Beside the round power housing of a diving robot there is an unused space on each side, and the robot needs all the lift it can get. Design a float that fills it on both sides.

Measured from the housing's axis, x outward and z up:
- housing: 57.15 mm radius, cooled by the sea; keep at least 3 mm of water round it
- side plate: inner face at x = 81, free for bonding
- deck plate: underside at z = 33
- belly plate: top at z = -67
- cross members close both ends, 92.5 mm apart
- on one side only, a 10 mm hose runs lengthwise at x = 69, z = -55.5

It works at 30 m depth in fresh and sea water. 200 a year.

One section from end to end is enough here, so I saw the float from a bevelled strip of closed-cell polyurethane foam and cut it to 91 mm. That needs no mould, and leaves 1.5 mm of play between the cross members. Epoxy paint closes the cut cells.

The outer face lies flat on the side plate for bonding. The inner face stands upright at x = 60.65, then slants in under the housing. Both faces keep about 3.5 mm from the housing, so water still flows round it. Bond both floats in before the housing is lowered between them: the foot under the housing is too thick to pass the 23.85 mm gap between housing and side plate afterwards.

The underside slopes up toward the side plate and passes the hose with 5 mm to spare. Only one side has the hose, but I keep the slope on both: the strip is the same from either end, so one piece fits left and right. It displaces about 0.18 litres and lifts 0.15 kg.

The model, in CadQuery:

```python
"""Rear bay float. Its section is drawn in x and y, y pointing up, with the housing's axis at (0, 130); its length runs along z."""

import cadquery as cq

BLOCK = 9.53
FRAME_IN = 81  # inner face of a side plate
DECK_Z = 163
TUBE_D = 114.3
SADDLE_Y = (-105, -20, 148, 250)
WATER_R = TUBE_D / 2 + 3.5
BAY_FOOT, BAY_PLAY = 92, 1.5

BAY_SECTION = [(FRAME_IN, DECK_Z - 0.5), (WATER_R, DECK_Z - 0.5), (WATER_R, 112), (39, 79), (41, 72), (FRAME_IN, BAY_FOOT)]
BAY_LENGTHS = [round(b - a - BLOCK - BAY_PLAY) for a, b in zip(SADDLE_Y, SADDLE_Y[1:])]
section = BAY_SECTION
length = BAY_LENGTHS[2]

result = cq.Workplane("XY").polyline(section).close().extrude(length / 2, both=True)
```
